- Closes the rear end of a spring balancer's tube against dust and touch. It carries no spring force.
- Tube: outside 250, bore 238, end face at z 0, inside toward +z. Four 6.6 mm holes go through its wall at z 10, evenly spaced, for M6 screws from outside.
- Inside, a spring seat that nearly fills the bore comes back to z 37. The nut and rod end behind it, within Ø50, come back to z 4. While the balancer is off the robot, all of them stand up to 3 mm farther back: the seat at z 34, the rod end at z 1.
- The seat travels 295 mm at up to 0.53 m/s, so about 13 litres of air must pass in and out, at up to 23.5 litres a second.
- The cap comes off for inspection while the balancer stays on the robot.
- Yearly need: 200, one per balancer.

Nothing is meant to load this cover, so it is aluminium, turned from a slice of bar.

A spigot of 237.4 mm enters the 238 mm bore by 20 mm, and a flange as wide as the tube closes its end. The screws come from the side and need thread, so the spigot is a ring 18.7 mm thick with four M6 threads 12 mm deep at z 10. Inside the ring a 200 mm recess reaches back to z 0, which alone would leave the rod's end 4 mm of room on the robot, but only 1 mm off it. That would be too little: tube and rod are each over 800 mm long, and a usual tolerance of 0.8 mm on both can use it up, so that the springs press on the cap. So the recess has a pocket in its middle, 60 mm wide and 3 mm deep, which gives 4 mm off the robot and 7 mm on it. The spigot ends at z 20, at least 14 mm short of the spring seat.

Holes through the plate let the air in and out as the seat moves. A single 10 mm hole through the middle would be far too small: 23.5 litres a second would have to pass it at 300 m/s, close to the speed of sound, so the air would brake the seat and load the cover. So eight more 10 mm holes go through the plate, on a 150 mm circle. Open holes let dust in with the air, so a hood of coarse filter fleece is stretched over the hub and strapped round the tube, beyond the screws. It lies on the hub's end and can shut the middle hole, but the other eight alone pass the air at 37 m/s, with less than 0.02 bar across the plate. Between the hub and the plate's rim the fleece has about 390 square centimetres, which the air passes at 0.6 m/s; such fleece is made for about 1.5 m/s. The plate is 14 mm thick with a bevelled rim, and carries a 90 mm hub at the back.

The model, in FreeCAD, without the hood:

```python
"""Balancer cap. The tube's end face, z 0 in the brief, lies at z -385 here; +z points into the tube in both."""

import math
import FreeCAD as App
import Part
from FreeCAD import Vector

PITCH = {3: 0.5, 4: 0.7, 5: 0.8, 6: 1, 8: 1.25, 10: 1.5, 12: 1.75, 16: 2, 20: 2.5, 24: 3}
CAN_D = 250
CAN_WALL = 6
CAN_REAR = -385


def polar(r, angle, x=0, y=0):
    return x + r * math.cos(math.radians(angle)), y + r * math.sin(math.radians(angle))


def spun(points):
    """A closed outline of (radius, z), revolved about the Z axis."""
    corners = [Vector(r, 0, z) for r, z in points]
    half = Part.Face(Part.makePolygon(corners + corners[:1]))
    return half.revolve(Vector(0, 0, 0), Vector(0, 0, 1), 360)


def tapped(d, thread):
    """The metal that a tapped hole takes away, from the origin down along -z."""
    depth = thread + 3 * PITCH[d]
    r, tip = (d - PITCH[d]) / 2, 140
    return spun([(0, -depth - r / math.tan(math.radians(tip / 2))), (r, -depth),
                 (r, -thread), (d / 2, -thread), (d / 2, 0), (0, 0)])


def radial(r, z, angle):
    """A placement at radius r whose z axis points outwards."""
    return App.Placement(Vector(*polar(r, angle), z), App.Rotation(Vector(0, 0, 1), Vector(*polar(1, angle), 0)))


CAN_BORE = CAN_D - 2 * CAN_WALL
CAP_SCREW_Z = CAN_REAR + 10
CAP_SCREWS = [radial(CAN_D / 2 - CAN_WALL, CAP_SCREW_Z, a) for a in range(45, 360, 90)]

# turned outlines, as (diameter, z) with z rising
outside = [(78, CAN_REAR - 44), (90, CAN_REAR - 38), (90, CAN_REAR - 14), (CAN_D - 16, CAN_REAR - 14),
           (CAN_D, CAN_REAR - 6), (CAN_D, CAN_REAR), (CAN_BORE - 0.6, CAN_REAR),
           (CAN_BORE - 0.6, CAN_REAR + 19), (CAN_BORE - 2.6, CAN_REAR + 20)]
inside = [(10, CAN_REAR - 44), (10, CAN_REAR - 3), (60, CAN_REAR - 3), (60, CAN_REAR),
          (200, CAN_REAR), (200, CAN_REAR + 20)]  # a cover that bears no load; the pocket keeps it clear of the rod's end
cap = spun([(d / 2, z) for d, z in outside + inside[::-1]])

# cap screws
screw_hole = tapped(6, 12)
holes = [screw_hole.transformed(at.toMatrix()) for at in CAP_SCREWS]

# air holes: they vent the can, under a fleece hood that is left out
holes += [Part.makeCylinder(10 / 2, 16, Vector(*polar(75, a), CAN_REAR - 15)) for a in range(0, 360, 45)]

result = cap.cut(holes)
Part.show(result)
```
